- Clear, single-use vessel in which 50 mL of sample is read, spun and stored. Heights are from the tip.
- Length: 114 to 116 mm.
- Pocket: 29.8 mm bore; cone 65 to 70° included, 15 to 17 mm high. It carries the vessel at 12,500 g.
- Closed screw cap: skirt ends at 103.8 mm; roof stops on the rim at 115.
- Cap's sealing lip: 27.1 mm across down to 111.7, tapering to 26.7 at 110.5. It needs 0.3 mm of squeeze on diameter from 112 down.
- Cap's thread: right-hand, two starts, 5 mm lead, 1.25 turns, in a 31.3 mm bore. Ridges 0.8 mm high, 1.5 wide, 30° flanks; lower ends centred at 106.1, at 45° and 225°.
- Scale: 10 to 40 mL, within 5%.
- 95 kPa inside; -80 to 121 °C, frozen with 45 mL at most and autoclaved with the cap loose; sterilised by radiation.
- 20 million a year; at most 11 g.

At 12,500 g the pocket carries the load, so the wall only has to fit it and survive 95 kPa. I injection mould the tube in clarified, radiation-stable medical polypropylene, which stands 121 °C.

The wall is 1.2 mm in the cone and 1.1 mm at the barrel's top, for about 10 g. The barrel tapers from 28.8 to 27.3 mm so that the cavity draws off. The gate sits at the tip's centre, to load the long core evenly.

At 102 mm a step to 29.3 mm hides the end of the slides that form the thread. This neck clears the cap's ridges by 0.2 mm a side. Its own ridges reach 30.9 mm, with their lower ends centred at 107, so they bear on top of the cap's.

The throat is 26.8 mm, which gives the lip its 0.3 mm. Above it the mouth opens to 27.8 mm and a rounded edge, to lead the lip in.

Ticks follow the inside volume, in hollows 0.03 mm deep.

The model, in CadQuery:

```python
"""Tube."""

from math import pi, radians, tan
import cadquery as cq

TUBE_H, WALL = 115, 1.2  # to the rim; wall of cone and foot, which thins a little up the barrel
TIP_D, TIP_R = 5.5, 1.2
CONE_H, SHOULDER_R, INSIDE_R = 16.4, 2, 0.8
FOOT_D, BARREL_D = 27.3, 28.8
NECK_D, NECK_Z = 29.3, 102
BORE_D = 26.8  # at the throat, where the plug seals
MOUTH_W, MOUTH_H, RIM_R = 0.5, 3, 0.2  # lead-in down to the throat; it leaves the plug's root free
TICK_ML = [5 + 2.5 * i for i in range(17)]
TICK_ML += [50]  # on the neck, under the cap's skirt
TICK_FROM, TICK_DEEP = -46, 0.03  # degrees from +x, mm
LONG_TICK, SHORT_TICK = (48, 0.5), (23, 0.3)  # degrees long, mm wide
PITCH, STARTS, TURNS = 2.5, 2, 1.25
RIDGE_H, RIDGE_W, CREST_R = 0.8, 1.5, 0.25
FLANK, RUN_OUT, START_AT = 30, 15, 45  # degrees
THREAD_Z = 107  # middle of the neck's ridges at their lower ends
LEAD, OPEN = STARTS * PITCH, 360 * TURNS
CONE_SLOPE = (FOOT_D - TIP_D) / 2 / CONE_H
FLOOR = (TIP_D / 2 - WALL * ((1 + CONE_SLOPE**2) ** 0.5 - CONE_SLOPE), WALL)
KNEE = (FOOT_D / 2 - WALL, WALL + (FOOT_D / 2 - WALL - FLOOR[0]) / CONE_SLOPE)
THROAT = (BORE_D / 2, TUBE_H - MOUTH_H)
TAPER = (THROAT[0] - KNEE[0]) / (THROAT[1] - KNEE[1])


def level(ml):
    """The height at which that many millilitres stand in the barrel."""
    (r0, z0), (r1, z1) = FLOOR, KNEE
    cone = pi * (z1 - z0) * (r0**2 + r0 * r1 + r1**2) / 3
    r = (r1**3 + 3 * TAPER * (1000 * ml - cone) / pi) ** (1 / 3)
    return z1 + (r - r1) / TAPER


def corner(point):
    """The corner of a half section at this (r, z)."""
    return cq.selectors.NearestToPointSelector((point[0], point[1], 0))


def turn(angle):
    """A turn about the tube's axis."""
    return cq.Location((0, 0, 0), (0, 0, 1), angle)


def thread(wall_d, way, z):
    """The ridges that rise from z on a wall: way is 1 outward, -1 inward. Their ends run out into the wall."""
    root = 0.05
    foot = RIDGE_W / 2 + root * tan(radians(FLANK))
    crest = RIDGE_W / 2 - RIDGE_H * tan(radians(FLANK))
    section = cq.Wire.makePolygon(
        [
            cq.Vector(-way * root, -foot, 0),
            cq.Vector(way * RIDGE_H, -crest, 0),
            cq.Vector(way * RIDGE_H, crest, 0),
            cq.Vector(-way * root, foot, 0),
        ],
        close=True,
    )
    section = section.fillet2D(CREST_R, [v for v in section.Vertices() if way * v.X > RIDGE_H / 2])

    def at(angle, sunk=0):
        place = cq.Location((wall_d / 2 - way * sunk, 0, z + LEAD * angle / 360))
        return section.moved(turn(angle) * place * cq.Location((0, 0, 0), (1, 0, 0), 90))

    path = cq.Wire.makeHelix(
        LEAD, LEAD * (OPEN - 2 * RUN_OUT) / 360, wall_d / 2, cq.Vector(0, 0, z + LEAD * RUN_OUT / 360)
    ).moved(turn(RUN_OUT))
    ridge = (
        cq.Workplane(obj=cq.Solid.sweep(at(RUN_OUT), [], path, True, True))
        .union(cq.Workplane(obj=cq.Solid.makeLoft([at(0, RIDGE_H), at(RUN_OUT)])))
        .union(cq.Workplane(obj=cq.Solid.makeLoft([at(OPEN - RUN_OUT), at(OPEN, RIDGE_H)])))
    )
    return [ridge.rotate((0, 0, 0), (0, 0, 1), START_AT + 360 * i / STARTS) for i in range(STARTS)]


tip, shoulder, mouth = (TIP_D / 2, 0), (FOOT_D / 2, CONE_H), (BORE_D / 2 + MOUTH_W, TUBE_H)
section = (
    cq.Sketch()
    .polygon([
        (0, 0), tip, shoulder, (BARREL_D / 2, NECK_Z), (NECK_D / 2, NECK_Z), (NECK_D / 2, TUBE_H),
        mouth, THROAT, KNEE, FLOOR, (0, WALL), (0, 0),
    ])
    .vertices(corner(tip)).fillet(TIP_R).reset()
    .vertices(corner(shoulder)).fillet(SHOULDER_R).reset()
    .vertices(corner(FLOOR)).fillet(INSIDE_R).reset()
    .vertices(corner(KNEE)).fillet(INSIDE_R).reset()
    .vertices(corner(mouth)).fillet(RIM_R).reset()
)
tube = cq.Workplane("XZ").placeSketch(section).revolve(360, (0, 0, 0), (0, 1, 0))

for ml in TICK_ML:
    arc, wide = SHORT_TICK if ml % 5 else LONG_TICK
    z = level(ml)
    d = NECK_D if z > NECK_Z else FOOT_D + (BARREL_D - FOOT_D) * (z - CONE_H) / (NECK_Z - CONE_H)
    hollow_r = wide**2 / (8 * TICK_DEEP) + TICK_DEEP / 2
    tick = (
        cq.Workplane("XZ")
        .pushPoints([(d / 2 - TICK_DEEP + hollow_r, z)])
        .circle(hollow_r)
        .revolve(arc, (0, 0, 0), (0, 1, 0))
        .rotate((0, 0, 0), (0, 0, 1), TICK_FROM)
    )
    tube = tube.cut(tick)

for ridge in thread(NECK_D, 1, THREAD_Z):
    tube = tube.union(ridge)

result = tube
```
